This housing holds the driven end of a 25 mm ball screw that moves a dispensing head, and takes its full thrust of 860 N both ways. The screw's axis runs 36 mm above an aluminium base. Two 7004 angular-contact bearings, 20 x 42 x 12 mm each, sit side by side in it. A 4 mm cap with four M4 screws on a 40 mm square clamps them from the motor side, and a 47 mm rubber buffer is bonded to the other face. In the base are M6 threads 38 mm to each side of the axis and two 5 mm dowels, 28 mm apart, standing 6 mm proud. The moving carriage passes 66 mm above the base, its guides 126 mm apart. 120 a year.

Thrust and alignment matter here, so it is one block milled from 6061, with the 42 mm seat bored square to the face. The anodising is masked in the bore.

The seat is 23.5 mm deep for 24 mm of bearings. They stand out 0.5 mm, and the cap clamps the outer rings before it touches the block. A 3 mm lip behind them takes thrust the other way, with a 29 mm hole for the screw.

The body is 56 mm wide, leaving 7 mm beside the bore, and ends 2 mm under the carriage. Feet 17 mm high widen it to 90 mm, with 4.5 mm fillets at their roots.

860 N at 36 mm tips it with 31 N m. About the edge, 13 mm from the screws, that loads each M6 with some 1.2 kN, well below its clamping force.

CAD program (FreeCAD, mm):

```python
"""X fixed block."""

import math
import FreeCAD as App
import Part
from FreeCAD import Vector

PITCH = {3: 0.5, 4: 0.7, 5: 0.8, 6: 1, 8: 1.25, 10: 1.5, 12: 1.75, 20: 2.5}
CLEAR = {3: 3.4, 4: 4.5, 5: 5.5, 6: 6.6, 8: 9, 10: 11, 12: 13.5}
HEAD = {3: 5.5, 4: 7, 5: 8.5, 6: 10, 8: 13, 10: 16, 12: 18}
DOWEL_FIT = 0.02  # a dowel's hole is reamed so much under its size in the base, and so much over in the piece that it locates
UP = Vector(0, 0, 1)
FRONT = Vector(0, -1, 0)


def about(length, centre=0):
    return centre - length / 2, centre + length / 2


def four(a, b, centre=(0, 0)):
    return [(u, v) for u in about(a, centre[0]) for v in about(b, centre[1])]


screw_d, screw_bolt = 25, 6
bearing_d, bearing_w, bearing_cap, cap_bolt = 42, 12, 40, 4
SEAT_LIP = 3
SHOULDER_H = 17
LEAD_IN = 0.5
dowel_d, dowel_length, dowel_pitch = 5, 12, 28  # two under each block
CAP_NIP = 0.5  # the fixed bearings stand this far out of their block, so that the cap clamps them

height = 36
boss = 28  # from the screw's axis to the top of a bearing block
root = 4.5  # radius between a block's boss and its feet
fixed_t = SEAT_LIP + 2 * bearing_w - CAP_NIP
feet = 2 * (boss + root) + math.ceil(HEAD[screw_bolt]) + 1


def drill(shape, places, way, d, depth):
    """Holes that go into a face that looks along way."""
    return shape.cut([Part.makeCylinder(d / 2, depth, p, -way) for p in places])


def thread_depth(m):
    return math.ceil(2 * m + 1.5 * PITCH[m])


def tap(shape, places, way, m):
    """Blind tapped holes, drilled two pitches deeper than the thread."""
    depth = thread_depth(m)
    shape = drill(shape, places, way, m - PITCH[m], depth + 2 * PITCH[m])
    return drill(shape, places, way, m, depth)


def dowel_holes(shape, places, way, d, sunk, fit):
    """Reamed blind holes, a millimetre deeper than the pins go."""
    return drill(shape, places, way, d + fit, sunk + 1)


def lead_in(shape, d, z):
    """Chamfers the mouth of the bore d at height z."""
    mouth = [e for e in shape.Edges if isinstance(e.Curve, Part.Circle)
             and abs(2 * e.Curve.Radius - d) < 0.01 and abs(e.Curve.Center.z - z) < 0.01]
    return shape.makeChamfer(LEAD_IN, mouth)


def pedestal(boss, feet, bolt, t):
    """A block that stands on two feet, with the screw's axis along z and its seat toward -y."""
    w = (feet + 2 * bolt + 2) / 2
    shoulder = SHOULDER_H - height
    k = root * (1 - math.sqrt(0.5))
    top = Part.makePolygon([
        Vector(boss, shoulder + root, 0),
        Vector(boss, boss - 1, 0),
        Vector(boss - 1, boss, 0),
        Vector(1 - boss, boss, 0),
        Vector(-boss, boss - 1, 0),
        Vector(-boss, shoulder + root, 0),
    ])
    left = Part.Arc(Vector(-boss, shoulder + root, 0), Vector(-boss - k, shoulder + k, 0), Vector(-boss - root, shoulder, 0))
    bottom = Part.makePolygon([
        Vector(-boss - root, shoulder, 0),
        Vector(-w, shoulder, 0),
        Vector(-w, -height, 0),
        Vector(w, -height, 0),
        Vector(w, shoulder, 0),
        Vector(boss + root, shoulder, 0),
    ])
    right = Part.Arc(Vector(boss + root, shoulder, 0), Vector(boss + k, shoulder + k, 0), Vector(boss, shoulder + root, 0))
    section = Part.Wire(top.Edges + [left.toShape()] + bottom.Edges + [right.toShape()])
    block = Part.Face(section).extrude(Vector(0, 0, t))
    block = drill(block, [Vector(x, -height, t / 2) for x in about(feet)], FRONT, CLEAR[bolt], SHOULDER_H)
    pins = [Vector(x, -height, t / 2) for x in about(dowel_pitch)]
    return dowel_holes(block, pins, FRONT, dowel_d, dowel_length / 2, DOWEL_FIT)


housing = pedestal(boss, feet, screw_bolt, fixed_t)
housing = housing.cut(Part.makeCylinder((screw_d + 4) / 2, SEAT_LIP))
housing = housing.cut(Part.makeCylinder(bearing_d / 2, fixed_t - SEAT_LIP, Vector(0, 0, SEAT_LIP)))  # H7, for the pair of angular contact bearings
housing = lead_in(housing, bearing_d, fixed_t)
housing = tap(housing, [Vector(x, y, fixed_t) for x, y in four(bearing_cap, bearing_cap)], UP, cap_bolt)

result = housing
Part.show(result)
```
